- Job: inner half of a toy's wheel gearbox. It holds motor, gear pins and leads. 80,000 a year.
- Datum: z inward from the gearbox's outer face, x from the output axis toward the motor.
- Cover: meets at z = 9, outline 44 × 24 mm. Its four tongues, 3 × 1.1 mm at (±15.4, ±9.95), reach in to z = 10.5. Four 2.2 × 13 tapping screws at (±19.3, ±9.3), heads seated at z = 2.6.
- Motor at x = 11.25: can 20.1 mm across, 15.1 over flats, z = 12.5 to 37.5; tail boss 9.9 × 2.3 mm.
- Steel pins 2 × 14 mm at x = 0 and −11.25, from z = 1 to 15. Gears end at z = 10.65. A pin takes up to 10 N sideways.
- A plate at z = 11 to 12.5 ties the motor's nose to the middle pin's support through a 4.16 mm hole.
- Capacitor 2.6 × 3.8 mm behind the motor, along y at x = 18.45, z = 39, wires 7.5 mm apart.
- Two 1.2 mm leads start at tags on the motor's flat at x = 18.8, z = 35, and leave at the motor end, y = ±5.6. Children pull them.
- A second gearbox faces this one: stay below z = 43.

Everything enters from the seam, so one straight-pull moulding can locate it all. ABS with 1.4 mm walls (1.2 mm round the motor, 1.1 mm at the hood) and 0.6° draft is enough for 10 N.

The pins stand in 4.2 mm posts that end at z = 10.8, 0.15 mm from the gears. Their holes are 1.975 mm, a light press. Each post is 11 mm tall and would bend, so 1.2 mm ribs brace it both ways up to z = 12.5, where they also seat the plate.

The can passes clear of the screw bosses. A pocket for its tail locates the motor at the back, and the plate does so at the nose. Only a sleeve round the motor, the tail's pocket and a small hood for the capacitor stand out behind the 14.2 mm deep body, which ends at z = 23.2; the hood ends at z = 41.7.

The lead notches are 1.1 mm wide and pinch the 1.2 mm leads. A knot in each lead bears on the wall behind its notch and takes the pull. The screws reach 6.6 mm into 4.6 mm bosses. To let the can pass, its pocket cuts 0.4 mm into the two at the motor end, which leaves 1 mm of wall beside their pilot holes.

The part in CadQuery (millimetres):

```python
"""Gearbox case."""

import math
import cadquery as cq

DRAFT = 1
CHAMFER = 0.3
CASE_L, CASE_H, CASE_SEAM, CASE_DEPTH, CASE_WALL, CASE_DRAFT = 44, 24, 9, 23.2, 1.4, 0.6
CASE_RAIL_W, CASE_RAIL_H = 4.2, 0.5
CASE_SCREW_X = 19.3
CASE_SCREW_Y = 9.3
CASE_SCREW_SEAT = 2.6
CASE_BOSS_D = 4.6
LEAD_Y = 5.6
LEAD_NOTCH_W = 1.1
LEAD_NOTCH_DEPTH = 3.4
LEAD_D = 1.2
MODULE = 0.5
PINION_TEETH = 10
WHEEL_TEETH = 35
CENTRES = MODULE * (PINION_TEETH + WHEEL_TEETH) / 2
POST_TOP = 10.8
POST_D = 4.2
POST_RIB_L = 14
PIN_D = 2
PIN_L = 14
PIN_Z = 1
MOTOR_Z = 12.5
MOTOR_D = 20.1
MOTOR_FLATS = 15.1
MOTOR_L = 25
MOTOR_TAIL_D = 9.9
MOTOR_TAIL_L = 2.3
MOTOR_FIT = 0.05
LEAD_ROOM = 1.6
HOOD_L, HOOD_W, HOOD_DEPTH, HOOD_WALL = 5.4, 9.2, 3.1, 1.1  # the capacitor's room
SCREW_PILOT = 1.85
SCREW_LONG = 13


def corners(x, y):
    return [(i * x, j * y) for i in (-1, 1) for j in (-1, 1)]


def boss(d, root, tip, at=((0, 0),), taper=DRAFT):
    """Round bosses, or cored holes, from z = root to z = tip, where they are d across."""
    radius = d / 2 + abs(tip - root) * math.tan(math.radians(taper))
    return cq.Workplane("XY", origin=(0, 0, root)).pushPoints(list(at)).circle(radius).extrude(tip - root, taper=taper)


def pilot(mouth, floor, at):
    """The cored holes in which tapping screws cut their thread."""
    return boss(SCREW_PILOT - 2 * abs(floor - mouth) * math.tan(math.radians(CASE_DRAFT)), mouth, floor, at, CASE_DRAFT)


def lead_in(d, mouth, inward, at, depth=CHAMFER):
    """A chamfer on the holes of diameter d that open at z = mouth and run up (inward = 1) or down (-1)."""
    return boss(d, mouth, mouth + inward * depth, at, taper=45)


def pad(width, height, root, tip, at=((0, 0),), radius=0, taper=DRAFT):
    """Rectangular pads, or pockets, from z = root, where they have their size, to z = tip."""
    outline = cq.Workplane("XY", origin=(0, 0, root)).pushPoints(list(at))
    if radius:
        outline = outline.placeSketch(cq.Sketch().rect(width, height).vertices().fillet(radius))
    else:
        outline = outline.rect(width, height)
    return outline.extrude(tip - root, taper=taper)


def case_shell(root, tip):
    """The gearmotor's outside, with a rail along the top and bottom of both ends."""
    rails = [(0, side * (CASE_H - CASE_RAIL_W) / 2) for side in (-1, 1)]
    return pad(CASE_L, CASE_H, root, tip, taper=CASE_DRAFT).union(
        pad(CASE_L + 2 * CASE_RAIL_H, CASE_RAIL_W, root, tip, rails, taper=CASE_DRAFT)
    )


def can(root, tip, grow=0.0, lead_room=0.0):
    """The motor can's room in the case, grown all round, and further on the side of the leads."""
    flats = pad(MOTOR_FLATS + 2 * grow + lead_room, 2 * MOTOR_D, root, tip, [(CENTRES + lead_room / 2, 0)], taper=CASE_DRAFT)
    body = (
        cq.Workplane("XY", origin=(CENTRES, 0, root))
        .circle(MOTOR_D / 2 + grow)
        .extrude(tip - root, taper=CASE_DRAFT)
        .intersect(flats)
    )
    if lead_room:
        length = MOTOR_FLATS / 2 + grow + lead_room
        body = body.union(
            pad(length, 2 * (LEAD_Y + LEAD_D + grow), root, tip, [(CENTRES + length / 2, 0)], 0.5 + grow, CASE_DRAFT)
        )
    return body


floor, seat = CASE_DEPTH - CASE_WALL, MOTOR_Z + MOTOR_L
grow, mouth_grow = (MOTOR_FIT + (seat - z) * math.tan(math.radians(CASE_DRAFT)) for z in (floor, CASE_SEAM))
hood = [(CENTRES + MOTOR_FLATS / 2 + LEAD_ROOM - grow - HOOD_L / 2, 0)]
motor = [(CENTRES, 0)]
screws = corners(CASE_SCREW_X, CASE_SCREW_Y)
posts = [(0, 0), (-CENTRES, 0)]
notches = [(CASE_L / 2 - 0.5, side * LEAD_Y) for side in (-1, 1)]

part = (
    case_shell(CASE_SEAM, CASE_DEPTH)
    .union(can(floor, seat + CASE_WALL, grow + 1.2, LEAD_ROOM - grow))
    .union(boss(MOTOR_TAIL_D + 2.6, seat, seat + MOTOR_TAIL_L + 1.3, motor))
    .union(pad(HOOD_L + 2 * HOOD_WALL, HOOD_W + 2 * HOOD_WALL, seat, seat + HOOD_DEPTH + HOOD_WALL, hood, 1.5))
    .cut(pad(CASE_L - 2 * CASE_WALL, CASE_H - 2 * CASE_WALL, CASE_SEAM, floor, taper=CASE_DRAFT))
    .union(boss(CASE_BOSS_D, floor, CASE_SEAM, screws, CASE_DRAFT))
    .cut(pilot(CASE_SEAM, CASE_SCREW_SEAT + SCREW_LONG + 1, screws))
    .union(boss(POST_D, floor, POST_TOP, posts, CASE_DRAFT))
    # ribs brace both posts each way, and seat the motor plate
    .union(pad(CENTRES - 3, 1.2, floor, MOTOR_Z, [(-CENTRES / 2, 0)], taper=CASE_DRAFT))
    .union(pad(1.2, POST_RIB_L, floor, MOTOR_Z, posts, taper=CASE_DRAFT))
    .cut(boss(PIN_D - 0.025, POST_TOP, PIN_Z + PIN_L, posts, taper=0))
    .cut(lead_in(PIN_D - 0.025, POST_TOP, 1, posts))
    # the can passes clear of the screw bosses: the motor is located by its tail here, and by its nose in the motor plate
    .cut(can(CASE_SEAM, floor, mouth_grow))
    .cut(can(floor, seat, grow, LEAD_ROOM - grow))
    .cut(boss(MOTOR_TAIL_D + 2 * MOTOR_FIT, seat, seat + MOTOR_TAIL_L + 0.2, motor))
    .cut(pad(HOOD_L, HOOD_W, seat, seat + HOOD_DEPTH, hood, 0.5))
    .cut(pad(3, LEAD_NOTCH_W, CASE_SEAM, CASE_SEAM + LEAD_NOTCH_DEPTH, notches))
)

result = part
```
